- Shields a carriage's rail from dust and fingers, along a run of 3,310 mm made up of two equal lengths.
- It stands on a steel beam's flat top. Datum is a row of M6 threads there, 430 mm apart, four to each length and centred on it.
- The carriage moves past on the inner side. Its parts come within 34 mm of the screw row and reach 165 mm above the beam.
- The rail's middle is 79 mm inward of the screw row and should be covered from above.
- The beam's side is 21 mm outward of the row. Its corner has a 12 mm radius, so the flat top ends 9 mm outward of the row.
- The fabricator's press brake folds up to 2,100 mm.
- No load but its own weight and a hand. 12 lengths a year.

The whole run is longer than the brake, so each length is 1,655 mm and the two butt together. Nothing but a hand loads the cover. It is 2 mm DC01, laser cut and folded twice, which gives a Z shape that stiffens itself.

The foot turns outward, away from the carriage, so the screws can be reached. It ends 17 mm outward of them, 8 mm past the beam's flat, but the screws' heads still bear over the flat. The wall stands 18 mm inward of the screws and leaves 15 mm to the moving parts. At 280 mm it is well above their 165 mm, and a 65 mm lip at the top reaches inward over the rail. The lip ends 83 mm inward of the screws, which covers the rail's middle with 4 mm to spare. A 60 mm lip would end 1 mm short of it.

Four 7 mm holes take the M6 screws with 1 mm to spare, enough for the errors of a drilled beam. Both folds have a 2 mm inner radius, equal to the sheet, and run the same way along the part, so one set-up of the brake does both.

The part in CadQuery (millimetres):

```python
"""Left cover. x runs along it from one end, y outward from the middle of the wall's thickness, z up from the beam's top; the screw row is at y = 18."""

import cadquery as cq

CLEAR = {5: 5.5, 6: 6.6, 8: 9, 10: 11, 12: 13.5, 14: 15.5, 16: 18}  # clearance holes, ISO 273 medium, but 0.5 wider for M16
BIG = (200, 200, 6)
SHEET = 2
REAR_POSTS = ((45, 4075), (3775, 4075))
HALF = BIG[0] / 2
RAIL_BEAM_END = REAR_POSTS[0][1] - HALF
COVER_FOOT = 35
COVER_LIP = 65  # from the middle of the wall's thickness to 4 past the rail's middle
COVER_SCREW = 18
COVER_PITCH = 430
COVER_Y, COVER_H, COVER_SCREWS = (665, 1225), (280, 460), (4, 3)  # left, right
COVER_L = [(RAIL_BEAM_END - y) / 2 for y in COVER_Y]  # each cover is two lengths, butted, to suit the brake


def folded(foot, lip, height, thickness, radius, length):
    """Sheet bent about lines along x, with a foot outward and a lip inward. radius: the inner radius of its bends."""
    t = thickness / 2
    outline = [
        (foot, 0),
        (-t, 0),
        (-t, height - thickness),
        (-lip, height - thickness),
        (-lip, height),
        (t, height),
        (t, thickness),
        (foot, thickness),
    ]
    return (
        cq.Workplane("YZ")
        .polyline(outline)
        .close()
        .extrude(length)
        # insides of the bends
        .edges("|X")
        .filter(lambda e: abs(e.Center().y) < 1.5 * t and t < e.Center().z < height - t)
        .fillet(radius)
        # outsides of the bends
        .edges("|X")
        .filter(lambda e: abs(e.Center().y) < 1.5 * t and not t < e.Center().z < height - t)
        .fillet(radius + thickness)
    )


COVER_HOLES = [[length / 2 + (k - (count - 1) / 2) * COVER_PITCH for k in range(count)] for length, count in zip(COVER_L, COVER_SCREWS)]
side = 0

cover = folded(COVER_FOOT, COVER_LIP, COVER_H[side], SHEET, SHEET, COVER_L[side])
screw_holes = (
    cq.Workplane("XY")
    .pushPoints([(x, COVER_SCREW) for x in COVER_HOLES[side]])
    .circle((CLEAR[6] + 0.4) / 2)
    .extrude(SHEET)
)

result = cover.cut(screw_holes)
```
